A hand lever works this pump plunger in a ground 7.5 mm bore, 30 mm deep, against oil at up to 700 bar, which is 3.1 kN. Heights count from the bore's mouth: the lever's 5.95 mm drive pin stands at 9.5 mm with the lever closed and rises 12.9 mm, and as the lever swings, the pin wanders between 0.9 mm to one side of the bore's axis and 0.8 mm to the other. The lever's slot round the plunger's top is 12 mm wide, the seal must never leave the bore, and the tool works in rain and dust; 2,000 are needed a year.

The plunger must move straight while its pin moves on an arc. Its head therefore has a cross slot, 8.2 mm long: the pin needs 0.9 + 3.0 mm to the worse side and has 4.1 mm. The slot is 6.2 mm high, which costs 0.25 mm of each stroke as play.

The head is 11.6 mm across, inside the lever's 12 mm slot, and meets the shank in a 1 mm radius. With the lever closed it stays 2.5 mm above the bore's mouth, and the tip stays 3.5 mm off the floor.

A groove 3 mm from the tip holds a 1.5 mm O-ring and, above it, a 1 mm back-up ring. At full lift the groove is still 7.6 mm inside the bore. The thrust puts at most about 150 MPa on its 5.1 mm root. The pin also pushes off the axis and, at a friction of 0.1, sideways with 0.3 kN. The bore holds the tip against this with up to 0.44 kN, 5.5 mm from the groove's upper end, which bends the root with about 190 MPa more. The sum, 340 MPa, is far below the 1,500 MPa that hardened stainless bearing steel bears.

The steel is stainless X105CrMo17, turned, hardened, tempered at about 200 °C and ground to 7.45 mm, so that it runs without scoring and withstands the rain. A hotter temper would cost it some of its resistance to rust. 100Cr6 would be cheaper, but it rusts: at full lift 15.4 mm of bare shank stands out of the bore, and would carry its rust down into a clearance of 0.05 mm.

The part in CadQuery (millimetres):

```python
"""Plunger of hardened stainless X105CrMo17, standing on its tip at z = 0.

PLUNGER_TIP_Z and DRIVE_PIN are places in the tool with the lever closed; their heights count from the tool's axis, 37.5 mm below the bore's mouth.
"""

import cadquery as cq

BREAK = 0.5
FIT = 0.05  # running clearance, taken off the shaft
PLUNGER_D = 7.5
PLUNGER_TIP_Z = 11
PLUNGER_GROOVE = (5.1, 3, 3)
EYE_D, EYE_L, EYE_SLOT_H, EYE_SLOT_L, EYE_CHAMFER, EYE_R = 11.6, 14, 6.2, 8.2, 1.5, 1
DRIVE_PIN = (-0.5, 47)
EYE_AT = DRIVE_PIN[1] - PLUNGER_TIP_Z
PLUNGER_L = EYE_AT + EYE_L / 2


def groove(root, start, width, outside=100):
    return cq.Workplane("XY", origin=(0, 0, start)).circle(outside / 2).circle(root / 2).extrude(width)


d, eye = PLUNGER_D - FIT, PLUNGER_L - EYE_L
r = d / 2 + 0.1  # takes in the shaft's rim but not the eye's
neck = cq.selectors.BoxSelector((-r, -r, eye - 0.1), (r, r, eye + 0.1), boundingbox=True)

plunger = (
    cq.Workplane("XY")
    .circle(d / 2)
    .extrude(eye)
    .union(cq.Workplane("XY", origin=(0, 0, eye)).circle(EYE_D / 2).extrude(EYE_L))
    .faces(">Z")
    .edges()
    .chamfer(EYE_CHAMFER)
    .faces("<Z")
    .edges()
    .chamfer(BREAK)
    .edges(neck)
    .fillet(EYE_R)
    .cut(groove(*PLUNGER_GROOVE))
)

# the lever's pin swings along this slot
slot = (
    cq.Workplane("XZ", origin=(0, 0, EYE_AT))
    .slot2D(EYE_SLOT_L, EYE_SLOT_H)
    .extrude(EYE_D, both=True)
)

result = plunger.cut(slot)
```
